- Pulls a busway plug against the duct's rail when a fitter turns an M6 screw. 4,000 a year, indoors.
- Datum: the case's end wall (distance outward), its middle (y) and its outer back face (z), in mm.
- It slides on a bracket's flat face, 5 out, under the head of an 8 mm pin at y -90, z 14. There is 5.6 under the head.
- The screw stands 19 out at y -90, held from above; its thread is free below z 76. Pull: up to 1 kN.
- The rail's lip is 9 wide. Its back is at z -26, its outer face between y -83 and -80.
- A fixed tongue crosses the hook's path: y -99 to -96, z -43 to -35.
- Over 17 of screw travel, the hook must start clear of the lip, swing under it, then rise straight for the last 5.

One screw has to both swing the hook and pull it, so the path is cut into the plate. It is 5 mm S355 steel, laser cut, bent, tapped and painted.

- **Cam slot:** 9 mm wide for the 8 mm pin. It is straight for the last 5 mm of lift, then leans over. Slackened, the hook tilts 3.2 degrees, which moves the nose 7 mm aside.
- **Nose:** it overhangs 6 mm, so it catches 3 to 6 mm of the lip, depending on where the rail sits, and still swings clear. It meets the rail with 1.5 mm of lift to spare.
- **Window:** a slanted opening follows the same path round the fixed tongue. It leaves a web only 5 mm wide beside the nose, the weak spot, and one of 4 mm along the outer edge; both are to be tested.
- **Ear:** bent outward and tapped M6, five threads deep. The screw pulls 11.2 mm from the plate's middle, so the bend sees 1,000 x 11.2 / (28 x 5² / 6) = 96 MPa.

CAD program (build123d, mm):

```python
"""Clamp hook. Slides under the head of the 8 mm pin; slackened, its cam slot swings the nose clear of the rail.
Here outward is -x, and y counts from the screw, at the case's y -90. Drawn 3 mm below full lift."""

from math import atan2, degrees, radians, tan
from build123d import *

MEDIUM = 2
HEAVY = 3
THICK = 5
STAND = 58
M6 = 6
CLAMP_X, CLAMP_Y, CLAMP_Z, CLAMP_WIDTH, CLAMP_DROP, CLAMP_GAP = -19, -90, 83, 28, 11, 0.3
CLAMP_LOOSE = -14
CLAMP_TIGHT = 3
CLAMP_DWELL = -2
CLAMP_SWING = 7
TONGUE = (-43, -35)
RAIL_BACK = -26
CLAMP_NOSE, CLAMP_PIN, CLAMP_PIN_Z = 6, 8, 14
GUIDE_Y = -83
SADDLE_Y = -101
LOW = (Align.CENTER, Align.CENTER, Align.MIN)
X = Vector(1, 0, 0)
Z = Vector(0, 0, 1)
CLAMP_TILT = round(degrees(atan2(CLAMP_SWING, CLAMP_Z - TONGUE[0])), 1)


def plate(points, t, plane=Plane.XY):
    """A flat of thickness t; a third number rounds that corner."""
    with BuildPart() as flat:
        with BuildSketch(plane) as outline:
            Polygon(*[p[:2] for p in points], align=None)
            for x, y, r in (p for p in points if len(p) == 3):
                fillet(outline.vertices().sort_by_distance((x, y))[0], r)
        extrude(amount=t, dir=plane.z_dir)
    return flat.part


def flange(corner, out, up, width, t, shape):
    """A square bend of inside radius t and its leg; shape is a height, or an outline from the outside corner."""
    along, half = up.cross(out), width / 2
    outline = shape if isinstance(shape, list) else [(half, shape, t), (-half, shape, t)]
    with BuildPart() as bent:
        with BuildSketch(Plane(Vector(corner) + (up - out) * 2 * t, out, along)):
            Circle(2 * t)
            Circle(t, mode=Mode.SUBTRACT)
            Rectangle(2 * t, 2 * t, align=Align.MIN, mode=Mode.INTERSECT)
        extrude(amount=half, both=True)
        add(plate([(-half, 2 * t), (half, 2 * t), *outline], t, Plane(corner, along, out).offset(-t)))
    return bent.part


def holes(points, d, depth, plane=Plane.XY):
    with BuildPart() as cores:
        with Locations(plane), Locations(*points):
            Cylinder(d / 2, depth, align=LOW)
    return cores.part


def cut(tool):
    add(tool, mode=Mode.SUBTRACT)


def clamp_ear(x, z, reach, d):
    half = CLAMP_WIDTH / 2
    with BuildPart() as ear:
        add(flange((x, 0, z), Z, -X, CLAMP_WIDTH, THICK, [(half, reach, half - 1), (-half, reach, half - 1)]))
        cut(holes([(CLAMP_X, 0)], d, THICK, Plane.XY.offset(z - THICK)))
    return ear.part


half, x, top = CLAMP_WIDTH / 2, -THICK - CLAMP_GAP, CLAMP_Z - CLAMP_DROP
face, throat, bite = Plane.YZ.offset(x - THICK), GUIDE_Y - CLAMP_Y, RAIL_BACK - CLAMP_TIGHT / 2
nose = [(-half, -STAND, 2), (-6, -STAND, 3), (throat + CLAMP_NOSE, -42, 3), (throat + CLAMP_NOSE, bite, 0.5), (throat, bite, 1.5),
        (throat, 2, 3), (half, 12, 3)]
outer, low, high = SADDLE_Y + MEDIUM - CLAMP_Y - 1, TONGUE[0] - 1, TONGUE[1] + 1
inner, end, play = outer + HEAVY + 2, high - CLAMP_LOOSE, 0.5
window = [(outer, low - CLAMP_TIGHT), (inner, low - CLAMP_TIGHT), (inner, low - CLAMP_DWELL), (inner + CLAMP_SWING, end - high + low),
          (inner + CLAMP_SWING, end), (outer + CLAMP_SWING, end), (outer, high - CLAMP_DWELL)]
tight, dwell = Vector(0, CLAMP_PIN_Z - CLAMP_TIGHT + play), Vector(0, CLAMP_PIN_Z - CLAMP_DWELL)
loose = Vector((CLAMP_Z - CLAMP_PIN_Z) * tan(radians(CLAMP_TILT)) + 0.4, CLAMP_PIN_Z - CLAMP_LOOSE - play)
with BuildPart() as hook:
    add(plate([*nose, (half, top - 2 * THICK), (-half, top - 2 * THICK)], THICK, face))
    add(clamp_ear(x, top, 24, M6))
    cut(plate([(*p, 1) for p in window], THICK, face))  # clears the fixed tongue
    with BuildSketch(face):
        for stop in (tight, loose):
            SlotCenterPoint((dwell + stop) / 2, stop, CLAMP_PIN + 2 * play)
    extrude(amount=THICK, mode=Mode.SUBTRACT)

result = hook.part
```
